Close the left side of a vehicle's end cap. Datum: x inward from the cap's end face, z up from the ground, depth inward from the vehicle's side face.

The cap is a bent 2 mm steel skin, open at the side. Its outside runs up the end face to z = 150, at 45° to x = 100, z = 250, then level to x = 189; its inner bend radii are 4. Your part finishes flush with the skin's side edges and is joined to it for good.

At x = 189 the cap meets a cross wall. Two M6 screws come through that wall toward the cap, 16 deep, at z = 60 and 193; nobody can reach behind them. Under the cap, the floor plate fills z = 25 to 35 to within 3 mm of the side face.

A warning sounder, 78 mm square with M4 threads at 66 × 66, sits behind the side at x = 106, z = 160, and must be heard. Indoors; 300 a year.

The side has to fill the skin's outline and also give the cap its fixing, so one bent sheet does both: 2 mm DC01, laser-cut with a single bend. It is the skin's thickness, which suits the corner weld.

The outline sits 2 mm inside the skin's outer profile, with 4 mm corners to match its bends. At x = 189 the sheet turns inward as a 26 mm flange against the cross wall. Pressed-in M6 nuts in this flange take the screws, since no spanner can reach them. The flange starts at z = 36, 1 mm above the floor plate, and below that height the sheet stops at x = 183, short of the bend.

For the sounder I cut 61 holes of 4 mm in rings, 56 mm across overall. They open about 31 % of that circle and still keep fingers out. Four 4.5 mm holes around them take the sounder's screws. Powder coating follows welding.

The part in OpenSCAD (millimetres):

```openscad
// Left cheek.

$fn = 96;

LENGTH = 1400;
WIDTH = 560;
HEIGHT = 250;
GROUND = 25;  // floor gap
SLOPE = 100;  // run and rise of the end slopes
BAY_OUT = 505;
PLATE = 6;
HEAVY = 10;  // thickness of the floor plate
SKIN = 2;  // covers
SKIN_R = 2;  // and their bend radius
HALF = WIDTH / 2;
FLOOR_Z = GROUND + HEAVY;
CAP_LENGTH = LENGTH / 2 - BAY_OUT - PLATE;
CLEAR = 4.5;  // M4
// the cap's screws, from the vehicle's middle and from the ground; depth of the flange that takes them
COVER_Y = 264;
COVER_Z = [60, 193];
COVER_FLANGE = 26;
CAP_R = 4;
// in each cheek, with four screws round it
GRILLE = [106, 160];
GRILLE_HOLE = 4;
GRILLE_PITCH = 6.5;
GRILLE_RINGS = 4;
GRILLE_SCREWS = 66;
CLINCH_HOLE = 8.7;  // M6
COVER_NUT_IN = HALF - COVER_Y;

eps = 0.01;
flat = CAP_LENGTH - SKIN - SKIN_R;
top = HEIGHT - SKIN;

function grid(across, along) =
    [for (x = [-1, 1], y = [-1, 1]) [x * across / 2, y * along / 2]];

function ring(diameter, count) =
    [for (k = [0 : count - 1]) diameter / 2 * [cos(360 * k / count), sin(360 * k / count)]];

GRILLE_HOLES = concat([[0, 0]],
    [for (n = [1 : GRILLE_RINGS]) each ring(2 * n * GRILLE_PITCH, 6 * n)]);
SOUNDER_SCREWS = grid(GRILLE_SCREWS, GRILLE_SCREWS);

module discs(points, diameter) {
    for (p = points) translate(p) circle(d = diameter);
}

module outline() {
    mitre = SKIN * tan(22.5);
    inset = CAP_R * tan(22.5);
    difference() {
        hull() {
            polygon([[SKIN, GROUND], [flat - SKIN, GROUND], [flat - SKIN, top]]);
            translate([SLOPE + mitre + inset, top - CAP_R]) circle(CAP_R);
            translate([SKIN + CAP_R, HEIGHT - SLOPE - mitre - inset]) circle(CAP_R);
        }
        translate(GRILLE) {
            discs(GRILLE_HOLES, GRILLE_HOLE);
            discs(SOUNDER_SCREWS, CLEAR);
        }
    }
}

// Everything inside one face of the bent sheet, whose bend has radius r there.
module within_bend(r, over = 0) {
    centre = [flat, -SKIN - SKIN_R];
    hull() {
        translate(centre) circle(r);
        polygon([
            [flat - 10 - over, centre.y + r],
            [flat - 10 - over, -COVER_FLANGE - over],
            [centre.x + r, -COVER_FLANGE - over]
        ]);
    }
}

// Section of the bent sheet.
module folded() {
    difference() {
        within_bend(SKIN_R + SKIN);
        within_bend(SKIN_R, eps);
    }
}

// Fills the skin's end; its outer face is at y = 0.
module right_cheek() {
    difference() {
        union() {
            rotate([90, 0, 0]) linear_extrude(SKIN) outline();
            translate([0, 0, FLOOR_Z + 1])
                linear_extrude(top - FLOOR_Z - 1) folded();
        }
        translate([CAP_LENGTH - SKIN - eps, 0, 0])
            rotate([90, 0, 90])
                linear_extrude(SKIN + 2 * eps)
                    discs([for (z = COVER_Z) [-COVER_NUT_IN, z]], CLINCH_HOLE);
    }
}

mirror([0, 1, 0]) right_cheek();
```
